- Compound gear in a four-stage servo train, turning at about 780 rpm over a fixed tower that encloses the motor pinion.
- Zero is the underside of its lower teeth.
- Tower: 4.7 mm across up to 0.4 mm, narrowing to 3.3 mm at 1.3 mm; its flat top at 3.0 mm carries the gear.
- Axle: 0.95 mm steel pin from the tower's top upward. A cover boss at 9.35 mm limits lift.
- Driver: acetal pinion, 13 teeth, module 0.2, 25°, tip 3.2 mm, 6.55 mm away, from -0.2 to 1.8 mm; 12 N at stall.
- Driven: PA6-GF30 wheel, 34 teeth, module 0.3, tip 10.54 mm, same axis as the driver, from 6.4 to 9.1 mm; 38 N at stall. It turns at 230 rpm. Its own pinion below is 6.12 mm across.
- Quantity: 200,000 yearly, running in grease.

The gear must drop over the tower and still have a long bearing on its pin, so it takes the shape of a hat. A 53-tooth wheel forms the brim, a 5.8 mm crown clears the tower by 0.25 mm a side, and a 10-tooth pinion stands on top. The bore runs from 3.0 to 9.2 mm, 6.2 mm long, which keeps the gear upright although its two meshes lie far apart.

The crown ends at 6.2 mm, so the driven wheel passes over it with 0.2 mm to spare.

At stall the tooth roots reach an estimated 83 MPa. Acetal bears about 65 and would yield; PBT-GF30 bears about 130. It also differs from both mating gears.

It is injection moulded with a ring gate round the core pin, so the glass-filled melt leaves no weld line in the pinion. A 0.35 mm countersink then cuts the gate away and frees the bore.

The model, in build123d:

```python
"""Second gear."""

import math
from build123d import *

CASE_W = 15.0
DRAFT = 0.5
SLOPE = math.tan(math.radians(DRAFT))
LEAD_IN = 0.3
SMALL_GAP = 0.1
RUNNING_GAP = 0.25
WHEEL_2 = (0.2, 53, -1.0, 10.7, 9.78)
PINION_3 = (0.3, 10, 0.03, 3.66, 2.44)
PRESSURE_ANGLE = 25
GEAR_2_BORE = 1.0
GEAR_1_FACE, GEAR_2_FACE, GEAR_3_FACE, OUTPUT_FACE, FACE_GAP = 0.8, 1.6, 2.7, 4.4, 0.2
DECK_TOP_Z = 15.9  # the case's floor under the gears; heights named _Z count from the servo's underside, the model from this gear's
GEAR_1_Z = DECK_TOP_Z + FACE_GAP
GEAR_2_Z = GEAR_1_Z + GEAR_1_FACE + FACE_GAP
GEAR_3_Z = GEAR_2_Z + GEAR_2_FACE + FACE_GAP
GATE_SINK = 0.35
GEAR_3_H = OUTPUT_FACE + FACE_GAP + GEAR_3_FACE
GEAR_2_H = GEAR_3_Z + GEAR_3_H + SMALL_GAP - GEAR_2_Z  # it stands proud of gear 3, whose teeth pass under its boss
HAT_D, HAT_H = 5.8, GEAR_2_H - SMALL_GAP - GEAR_3_FACE - FACE_GAP
TOWER_D = 4.7
TOWER_NECK_D = 3.3
TOWER_SHOULDER_Z, TOWER_NECK_Z, TOWER_TOP_Z = 17.5, 18.4, 20.1
ABOVE = (Align.CENTER, Align.CENTER, Align.MIN)


def level(z):
    return Plane.XY.offset(z)


def drafted_round(d, x, z0, z1, mode=Mode.ADD, angle=DRAFT):
    """A boss or bore on the centre plane, d across at z0, that narrows toward z1."""
    height = abs(z1 - z0)
    with Locations(Location((x, 0, z0), (0 if z1 > z0 else 180, 0, 0))):
        Cone(d / 2, d / 2 - height * math.tan(math.radians(angle)), height, align=ABOVE, mode=mode)


def lead_in(d, x, z, way, size=LEAD_IN):
    """Chamfers the mouth of a bore that runs from z upward (way 1) or downward (way -1)."""
    with Locations(Location((x, 0, z), (0 if way > 0 else 180, 0, 0))):
        Cone(d / 2 + size, d / 2 - size, 2 * size, align=ABOVE, mode=Mode.SUBTRACT)


def gear_outline(row, tooth_at):
    """An involute spur gear with full-round roots, one tooth pointing to the angle tooth_at."""
    module, teeth, shift, tip_d, root_d = row
    alpha, step = math.radians(PRESSURE_ANGLE), 2 * math.pi / teeth
    tip_r, root_r, base_r = tip_d / 2, root_d / 2, module * teeth / 2 * math.cos(alpha)

    def polar(r, angle):
        return Vector(r * math.cos(angle), r * math.sin(angle))

    def half_tooth(r):
        roll = math.acos(base_r / r)
        return (math.pi / 2 + 2 * shift * math.tan(alpha)) / teeth + math.tan(alpha) - alpha - math.tan(roll) + roll

    def floor(r):
        """The radius down to which the round reaches that is tangent to both flanks of a gap at r."""
        gap = step / 2 - half_tooth(r)
        lean = gap + math.acos(base_r / r)
        return r * (math.cos(gap) - math.sin(gap) * (1 - math.sin(lean)) / math.cos(lean))

    start_r = max(base_r, root_r)
    while floor(start_r) < root_r:
        start_r += module / 1000
    radii = [start_r + (tip_r - start_r) * (k / 4) ** 1.5 for k in range(5)]
    edges = []
    for k in range(teeth):
        middle = math.radians(tooth_at) + k * step
        rising, falling = ([polar(r, middle + side * half_tooth(r)) for r in radii] for side in (-1, 1))
        edges += [Edge.make_spline(rising), Edge.make_line(rising[-1], falling[-1]), Edge.make_spline(falling[::-1]),
                  Edge.make_three_point_arc(falling[0], polar(root_r, middle + step / 2), polar(start_r, middle + step - half_tooth(start_r)))]
    return Face(Wire(edges))


def wheel_outline(row, toward):
    """The large gear of a mesh, a gap facing its pinion."""
    return gear_outline(row, toward + 180 / row[1])


def circles_at(builder, z, most_d=CASE_W):
    """The full circles at a height, up to a diameter."""
    return [e for e in builder.edges().filter_by(GeomType.CIRCLE) if e.is_closed and abs(e.arc_center.Z - z) < 0.001 and e.radius <= most_d / 2]


def pin_bore(d, z0, z1):
    """The running bore of a compound gear, with a lead-in at its foot."""
    Cylinder(d / 2, z1, align=ABOVE, mode=Mode.SUBTRACT)
    lead_in(d, 0, z0, 1, SMALL_GAP)


mouth_r, neck_r, seat = TOWER_D / 2 + RUNNING_GAP, TOWER_NECK_D / 2 + RUNNING_GAP, TOWER_TOP_Z - GEAR_2_Z
shoulder, neck = TOWER_SHOULDER_Z + SMALL_GAP - GEAR_2_Z, TOWER_NECK_Z + SMALL_GAP - GEAR_2_Z
with BuildPart() as gear:
    extrude(wheel_outline(WHEEL_2, 0), GEAR_2_FACE)
    drafted_round(HAT_D, 0, 0, HAT_H)
    extrude(level(HAT_H) * gear_outline(PINION_3, 0), GEAR_2_H - HAT_H)
    with BuildSketch(Plane.XZ):
        Polygon((0, 0), (mouth_r, 0), (mouth_r, shoulder), (neck_r, neck), (neck_r - (seat - neck) * SLOPE, seat), (0, seat), align=None)
    revolve(axis=Axis.Z, mode=Mode.SUBTRACT)
    fillet(circles_at(gear, seat) + circles_at(gear, GEAR_2_FACE, HAT_D), SMALL_GAP)
    pin_bore(GEAR_2_BORE, seat, GEAR_2_H)
    lead_in(GEAR_2_BORE, 0, GEAR_2_H, -1, GATE_SINK)

result = gear.part
```
